An electrical cabinet stands on the steel deck of a trolley, raised so that its cables can enter from below. This part carries one side of it; a second one, turned round, carries the other.

- The cabinet's floor is 60 mm above the deck. The cabinet is 600 mm wide, 600 high and 190 deep without its door. The door hangs 3 to 20 mm ahead of the cabinet's front, and its lower edge is also 60 mm above the deck.
- M6 screws come down through its floor, 20 mm in from the side, 35 and 145 mm behind the front. They are driven from inside the cabinet, and nobody can hold a nut below.
- A screw tip, 4.2 mm thick, hangs under the floor 40 mm in from the side. The cables enter further in.
- The cabinet weighs about 35 kg. Someone may pull it forward at the top with 200 N.
- Deck and part stand in a dry laboratory.

Yearly need: 600.

I chose a folded channel, because one strip of sheet then gives a foot for the deck, an upright web and a shelf for the cabinet. It is 3 mm S235, laser cut, folded, welded to the deck and painted with it.

The channel is 60 mm high, to set the cabinet's height, and 180 mm long, a little less than the cabinet's depth. Centred on the screws, it ends level with the cabinet's front, 3 mm behind the door. A channel of 200 mm reaches 10 mm ahead of the front and 7 mm under the door, whose lower edge has no gap to it and scrapes. Its web stands under the cabinet's side and its flanges point inward. They are 34 mm wide, which leaves about 4 mm to the hanging screw tip and keeps the cable entry open.

Two 9 mm holes in the top flange, 110 mm apart, take M6 rivet nuts, so the screws need no second hand.

A pull of 200 N at the top loads each front or rear screw with 200 x 600 / 110 / 2 = 545 N. The screw sits 17 mm from the web. If 50 mm of flange shares the bending, it sees 545 x 17 / 75 = 124 MPa, about half of yield.

The model, in build123d:

```python
"""Cabinet support. The origin lies on the deck, at the web's outer face and midway between the two screws, 90 mm behind the cabinet's front; x points inward, y to the rear."""

from build123d import *

RIVET_NUT_D = 9
CAB_X = 622
CAB_Y = -12
CAB_Z = 142
CAB = 600
CAB_D = 210
CAB_DOOR = 20
CAB_RIGHT = CAB_X + CAB
CAB_FRONT = CAB_Y + CAB_DOOR
CAB_BACK = CAB_Y + CAB_D
DECK_Z = 82
DECK_T = 3
RIGHT, LEFT, REAR, FRONT, UP, DOWN = (Vector(v) for v in ((1, 0, 0), (-1, 0, 0), (0, 1, 0), (0, -1, 0), (0, 0, 1), (0, 0, -1)))
ZERO = Vector(0, 0, 0)
CUT = Mode.SUBTRACT


def rod(d, z0, z1, *places, mode=Mode.ADD):
    """A cylinder along z of each place."""
    with Locations(*(places or [ZERO])), Locations((0, 0, (z0 + z1) / 2)):
        Cylinder(d / 2, abs(z1 - z0), mode=mode)


def drill(d, z0, z1, *places):
    rod(d, z0, z1, *places, mode=CUT)


def outline(points):
    """A sketch through corners (x, y) or (x, y, radius); a negative radius is a chamfer."""
    with BuildSketch() as sketch:
        with BuildLine():
            Polyline(*[p[:2] for p in points], close=True)
        make_face()
        for p in points:
            if len(p) > 2 and p[2]:
                (fillet if p[2] > 0 else chamfer)(sketch.vertices().sort_by_distance((p[0], p[1], 0))[0], abs(p[2]))
    return sketch.sketch


def slab(points, z0, z1, on=Plane.XY, mode=Mode.ADD):
    """An outline on a plane, extruded from z0 to z1."""
    plane = on if isinstance(on, Plane) else Plane(on)
    extrude(plane.offset(z0) * outline(points), z1 - z0, dir=plane.z_dir, mode=mode)


def folded(points, t, r=None):
    """The section of a folded sheet whose metal lies left of the line through points; r is the inside radius."""
    r, line = r or t, [Vector(p) for p in points]
    ways = [(b - a).normalized() for a, b in zip(line, line[1:])]
    near, far = [], []
    for p, a, b in zip(line, [ways[0], *ways], [*ways, ways[-1]]):
        q, turn = p + UP.cross(a + b) * (t / (1 + a.dot(b))), a.cross(b).Z
        radii = (0, 0) if abs(turn) < 1e-6 else (r + t, r) if turn > 0 else (r, r + t)
        near.append((p.X, p.Y, radii[0]))
        far.append((q.X, q.Y, radii[1]))
    return near + far[::-1]


CAB_BOLTS = [(x, y) for x in (CAB_X + 20, CAB_RIGHT - 20) for y in (CAB_FRONT + 35, CAB_BACK - 45)]
SUPPORT_Y = (CAB_BOLTS[0][1] + CAB_BOLTS[1][1]) / 2

with BuildPart() as part:
    slab(folded([(34, CAB_Z - DECK_Z), (0, CAB_Z - DECK_Z), (0, 0), (34, 0)], DECK_T), CAB_FRONT - SUPPORT_Y, SUPPORT_Y - CAB_FRONT, Plane.XZ)  # ends level with the cabinet's front, clear of the door
    drill(RIVET_NUT_D, 30, 61, *[(20, y - SUPPORT_Y) for x, y in CAB_BOLTS[:2]])

result = part.part
```
